Please design the seat for a swivel caster under an indoor robot. Datum: the floor plate's top face, on the caster's swivel axis.

The caster has a 70 × 70 mm plate with holes for M5 at (±27, ±27). The top of that plate must sit 22 mm above the floor plate, and the caster hangs down through an opening of 100 (x) × 78 (y) mm. The floor plate has M5 clearance holes at (±77, ±26). All screws go in from below, and nobody can reach a nut from above once the robot is built.

At worst, braking at the foot of a ramp puts 400 N on one caster. Another bracket spans the seat: stay within x = ±95 and 70 mm of height. The robot takes two, so 1,600 a year.

A bent hat does the job in one piece: a top over the opening, two legs and two feet. It is laser-cut from 3 mm S355 and bent four times, without a tool of its own.

The legs stand 116 mm apart inside, 8 mm clear of the opening's edge on each side, and the underside of the top is 22 mm up, where the caster's plate bears. The feet reach x = ±86, inside the room of ±95.

As no nut can be held from above, all eight holes are 6.4 mm, for self-clinching M5 nuts pressed in beforehand.

The wheel pushes the top upward, so the feet's screws hold it, 154 mm apart. With 400 N taken as a point load at mid-span, the moment is 400 × 154 / 4 = 15,400 Nmm. The 76 mm width, less two holes, leaves 63 × 3² / 6 = 95 mm³, so about 162 MPa, just under half of the steel's yield.

CAD program (build123d, mm):

```python
"""Caster bridge."""

import math
from build123d import *

BRIDGE = (3, 116, 22, 28, 76)
BRIDGE_FEET = [(x, y) for x in (-77, 77) for y in (-26, 26)]
CASTER_SCREWS = [(x, y) for x in (-27, 27) for y in (-27, 27)]
CLINCH = {3: (4.2, 6.3, 1.5), 4: (5.4, 7.9, 2), 5: (6.4, 8.7, 2)}  # self-clinching nuts: shank, body, height


def hat(size):
    """A bent sheet: a top, two legs and two feet that stand on z = 0; the span lies along x."""
    t, span, height, foot, width = size
    with BuildPart() as sheet:
        with BuildSketch(Plane.XZ):
            a = span / 2
            right = [(a, height), (a, 0), (a + foot, 0), (a + foot, t), (a + t, t), (a + t, height + t)]
            with BuildLine():
                Polyline(*right, *[(-x, z) for x, z in right[::-1]], close=True)
            make_face()
            for (x, z), radius in zip(right, (t, 2 * t, 0, 0, t, 2 * t)):
                if radius:
                    fillet(vertices().filter_by(lambda v: math.dist((abs(v.X), v.Y), (x, z)) < 0.01), radius)
        extrude(amount=width / 2, both=True)
    return sheet.part


def holes(*sets):
    """A sketch of round holes from sets of (diameter, centres)."""
    with BuildSketch() as sketch:
        for d, centres in sets:
            with Locations(*centres):
                Circle(d / 2)
    return sketch.sketch


with BuildPart() as bridge:
    add(hat(BRIDGE))
    extrude(holes((CLINCH[5][0], BRIDGE_FEET + CASTER_SCREWS)), BRIDGE[2] + BRIDGE[0], mode=Mode.SUBTRACT)

result = bridge.part
```
